A small gearmotor turns a robot's head through one pair of gears. Design the motor's gear.

- Mates with an acetal gear of 60 teeth, module 0.8, 20 degree pressure angle, 7 mm wide, its teeth thinned by 0.07 mm. Centre distance 32 mm.
- Measured from the motor's face, the acetal gear lies from 5.5 to 12.5 mm.
- Motor shaft: 4 mm, with a flat 1.5 mm from its centre from 5.2 to 12.5.
- At assembly the large gear comes down over this one from the shaft's end, out of sight.
- Worst torque at the head 2 N m, so 0.67 N m here, both ways.
- Quiet, without grease that could reach the leads.
- 2,000 a year.

Centres of 32 mm with 60 teeth of module 0.8 leave 20 teeth for this gear, 16 mm at the pitch circle. At 0.67 N m the teeth carry 0.67 / 0.008 = 84 N. Over the 7 mm of contact that is about 84 / (7 x 0.8 x 0.32) = 47 MPa at the root, which free-cutting brass holds easily. Brass also runs well dry against acetal, where a plastic pair would hold its heat.

The blank is turned from C360 bar, broached for the flatted shaft and then hobbed on that bore, so that the teeth run true to it. The bore is 4.04 mm and its flat 1.52 from the centre, which leaves a film's room for retaining compound.

It is 7.6 mm wide, 0.3 more than the large gear on each side, so small errors in height cost little contact. The teeth are thinned by 0.07 mm too, for 0.14 of backlash in all. A 1 mm chamfer takes the corners off the tips at the free end, but it does not line the teeth up: it leaves their ends standing to 7.8 mm from the axis, and the large gear's tips reach in to 32 - 24.8 = 7.2. So at assembly the large gear is turned slowly to and fro over one of its teeth, 6 degrees, under light pressure until it drops in.

The part in CadQuery (millimetres):

```python
"""Pan pinion. z = 0 is its end toward the motor, 5.2 from the motor's face; z runs to the shaft's end, where the tips are chamfered."""

import math
import cadquery as cq

MODULE = 0.8
PINION_TEETH = 20
BACKLASH = 0.14
PINION_W = 7.6


def polar(radius, degrees):
    return radius * math.cos(math.radians(degrees)), radius * math.sin(math.radians(degrees))


def gear_outline(teeth, start):
    """Involute teeth of 20 degrees, the first one's middle at that angle."""
    pitch = MODULE * teeth / 2
    base, root, tip = pitch * polar(1, 20)[0], pitch - 1.25 * MODULE, pitch + MODULE
    involute = lambda r: math.sqrt(max((r / base) ** 2 - 1, 0)) - math.acos(min(base / r, 1))
    half = lambda r: math.degrees((math.pi * MODULE - BACKLASH) / 4 / pitch + involute(pitch) - involute(r))
    at = lambda r, side, k: polar(r, start + 360 * k / teeth + side * half(r))
    low = max(root, base)
    outline = cq.Workplane("XY").moveTo(*at(root, -1, 0))
    for k in range(teeth):
        if k > 0:
            outline = outline.lineTo(*at(root, -1, k))
        if low > root:
            outline = outline.lineTo(*at(low, -1, k))
        outline = (
            outline.threePointArc(at(pitch, -1, k), at(tip, -1, k))
            .lineTo(*at(tip, 1, k))
            .threePointArc(at(pitch, 1, k), at(low, 1, k))
        )
        if low > root:
            outline = outline.lineTo(*at(root, 1, k))
    return outline.close()


PINION_BORE, PINION_FLAT = 4.04, 1.52  # bonded on the 4 mm flatted shaft
PINION_R, PINION_LEAD = MODULE * (PINION_TEETH + 2) / 2, 1

lead = (
    cq.Workplane("XZ")
    .polyline([
        (PINION_R - PINION_LEAD, PINION_W),
        (PINION_R + 1, PINION_W),
        (PINION_R + 1, PINION_W - PINION_LEAD - 1),
    ])
    .close()
    .revolve(360, (0, 0), (0, 1))
)

# A round with one flat, toward +x.
half_flat = math.sqrt((PINION_BORE / 2) ** 2 - PINION_FLAT**2)
bore = (
    cq.Workplane("XY", origin=(0, 0, -1))
    .moveTo(PINION_FLAT, half_flat)
    .threePointArc((-PINION_BORE / 2, 0), (PINION_FLAT, -half_flat))
    .close()
    .extrude(11)
)

result = (
    gear_outline(PINION_TEETH, -90 + 180 / PINION_TEETH)
    .extrude(PINION_W)
    .cut(lead)
    .cut(bore)
)
```
